- Closes an opening in the flat top of a mower's belt box, against fingers and grass. It comes off to reach a pulley and the pivot of a jockey arm.
- Datum: the pulley's axis, with the engine toward −x.
- Opening: a 69 mm radius about the datum, joined by tangents to a 22 mm radius about (−20, 92).
- The engine's round foot, 140 mm in radius, stands on the same plate, its centre at least 220 mm away. The plate ends at x = 90 and y = −94 mm.
- There are two such openings. A driver reaches (56, −57) and (62, 64) at both, but (−36, 118) at only one and (−50, −70) at only the other.
- No load but a hand's weight. 600 a year.

Two openings of the same shape call for one cover, so the only real question is where its screws go. The cover is laser-cut from 2 mm S235 and powder-coated, with no folds.

It has four 6 mm holes for M5 screws, one at each place that a driver can reach on either side. Each side uses three of them. The holes are 1 mm over the screws, enough to forgive small errors in the plate's threads.

The outline measures 162 × 216 mm and overlaps the opening by 9 mm or more. Its straight edge at x = −78 stays at least 2.5 mm from the engine's foot. On the outer side the corners are cut off, and the cover ends 6 mm inside the plate's edge. All corners are rounded to 10 mm, as hands go there.

The part in build123d (millimetres):

```python
"""Belt cover. Lies on the engine plate over a spindle pulley; the engine is at -x."""

from build123d import *

CLEAR = {5: 5.5, 6: 6.6, 8: 9, 10: 11, 12: 13.5}
SHEET = 2
BELT_ARM = [(-130, -88), (45, -88), (84, -45), (84, 70), (25, 128)]  # the wall's middle line about a spindle, x pointing away from the engine
COVER_IN = -78
COVER_HOLES = [(56, -57), (62, 64), (-36, 118), (-50, -70)]


def outline(*corners, plane=Plane.XY):
    """A polygon; a third number rounds that corner."""
    with BuildSketch(plane) as sketch:
        Polygon(*[c[:2] for c in corners], align=None)
        for c in corners:
            if len(c) > 2:
                fillet(sketch.vertices().sort_by_distance((c[0], c[1], 0))[0], c[2])
    return sketch.sketch


with BuildPart() as cover:
    with BuildSketch():
        add(outline(*[(*corner, 10) for corner in ((COVER_IN, BELT_ARM[1][1]), *BELT_ARM[1:], (COVER_IN, BELT_ARM[-1][1]))]))
        with Locations(*COVER_HOLES):
            Circle(CLEAR[5] / 2 + 0.25, mode=Mode.SUBTRACT)
    extrude(amount=SHEET)

result = cover.part
```
